- A housing for the hand controls on the side of a robot's tool head. People grip it to guide the arm.
- Datum: the axis of the Ø86 sleeve it sits on, and the enabling button's centre.
- The sleeve has four M2 threads, 11.3 mm up and down its axis and 13.5 mm to each side. Screw heads are Ø3.8.
- A 1 mm keypad foil lies on the sleeve. It ends 0.5 mm inside the housing's wall, and has a Ø7.4 hole round each screw.
- Four rubber keys stand on the foil, 31° to each side and 7 mm up and down. They are Ø10 and 7.2 mm high, with a Ø12 brim 2.4 mm thick, and must not fall out.
- The enabling button is a Ø20 rubber boot, 7.5 mm above the foil. The outside of its Ø25 brim lies at radius 47.5 and needs 0.3 mm of squeeze all round to seal. The switch under it travels 4 mm: off, on at half way, and off again when squeezed home.
- A light ring starts 16.5 mm from the centre along the axis.
- Knocks, sweat, indoor use.
- Yearly need: 500.

The pod is a thin curved shell that hands touch all day, so I mould it in ABS with a 1.8 mm wall. It is 64 mm wide and 31 mm long, which keeps it clear of the light ring.

The boot sets the height. Its brim must be squeezed by 0.3 mm from radius 47.5, so the inside lies at 47.2 and the outside at 49. The keys, whose tops are at 51.2, then stand 2.2 mm proud. Their brims stay behind Ø10.4 holes, with 0.8 mm of free height in the middle and 0.4 at the edge, where the wall curves down.

The plain boot does not stand proud enough for the enabling switch. Its top is at 51.5 and goes down 4 mm to 47.5, which is 1.5 mm below the pod's surface, so a palm across the hole can be stopped by the pod while the switch is still on, and a cramped hand would not stop the arm. The pod can't be lowered there, because the brim's squeeze and the wall set its height. So I ask the boot's designer for a pad on the crown, Ø12 and 2.5 mm high. It brings the top to 54, and to 50 when squeezed home, which is still 1 mm proud. The pad passes the pod's Ø20.4 hole freely. No arm may go out with the plain boot.

The mould opens straight away from the sleeve, and the sides have 1° of draft. The boot's Ø20.4 hole lies along that pull and is moulded. The four key holes point 31° to each side, so they would need slides; at 500 a year I drill them in a jig.

Four bosses stand on the sleeve and take the screws' force directly. The heads are sunk below the surface, and a 1 mm round softens the outer edge.

The model, in CadQuery:

```python
"""Button pod. Z is the sleeve's axis, and X points out through the enabling button, whose centre lies at Z = 59.5."""

import math
import cadquery as cq

TOOL = 92  # J6 seam to the tool flange
CLEARANCE = {2: 2.4, 3: 3.4, 4: 4.5, 5: 5.5, 6: 6.6, 8: 9}


class Small:
    """J4 to J6."""

    barrel_r = 43


POD_R, POD_W, POD_L, POD_Z, POD_CORNER, POD_WALL = 49, 64, 31, 59.5, 5, 1.8
POD_SCREWS, POD_SEAT = (13.5, 11.3), 43.5  # half spacings; height of the heads' seats
KEY_D, KEY_AT, KEY_SPACING, ENABLE_D = 10, 31, 14, 20
DRAFT = 1


def polar(r, angle):
    return r * math.cos(math.radians(angle)), r * math.sin(math.radians(angle))


def radial(angle, r, z):
    """The face that looks outward from the Z axis."""
    return cq.Plane(origin=(*polar(r, angle), z), xDir=(0, 0, 1), normal=(*polar(1, angle), 0))


POD_POINTS = [(POD_Z + along * POD_SCREWS[1], across * POD_SCREWS[0]) for along in (-1, 1) for across in (-1, 1)]


def pod_prism(inset, corner):
    """The pod's outline, drafted away from the sleeve."""
    outline = (
        cq.Sketch()
        .rect(POD_L - 2 * inset + 0.6, POD_W - 2 * inset + 0.6)
        .vertices()
        .fillet(corner)
    )
    return cq.Workplane(radial(0, 25, POD_Z)).placeSketch(outline).extrude(POD_R - 24, taper=DRAFT)


def barrel(r):
    return cq.Workplane("XY").circle(r).extrude(TOOL).rotate((0, 0, 0), (0, 0, 1), 180)


def screw_cones(r, low_r, high_r, height):
    """A cone at each screw, from r outward."""
    cone = cq.Solid.makeCone(low_r, high_r, height)
    return cq.Workplane(radial(0, r, 0)).pushPoints(POD_POINTS).eachpoint(lambda loc: cone.moved(loc), True)


KEY_PLACES = [(side * KEY_AT, POD_Z + along * KEY_SPACING / 2) for side in (-1, 1) for along in (-1, 1)]


def moulded_pod():
    outer = pod_prism(0, POD_CORNER).intersect(barrel(POD_R)).faces(">X").edges().fillet(1)
    room = pod_prism(POD_WALL, POD_CORNER - POD_WALL).intersect(barrel(POD_R - POD_WALL))
    bosses = screw_cones(38, 3.2, 3.3, 8)
    enable = cq.Workplane(radial(0, POD_R + 1, POD_Z)).circle(ENABLE_D / 2 + 0.2).extrude(-5)
    return (
        outer.cut(room)
        .union(bosses)
        .cut(barrel(Small.barrel_r))
        .cut(screw_cones(POD_SEAT - 6, CLEARANCE[2] / 2, CLEARANCE[2] / 2 + 0.06, 6))
        .cut(screw_cones(POD_SEAT, 2.1, 2.2, 6))
        .cut(enable)
    )


pod = moulded_pod()
for angle, z in KEY_PLACES:
    pod = pod.cut(cq.Workplane(radial(angle, POD_R, z)).circle((KEY_D + 0.4) / 2).extrude(-(POD_WALL + 0.7)))

result = pod
```
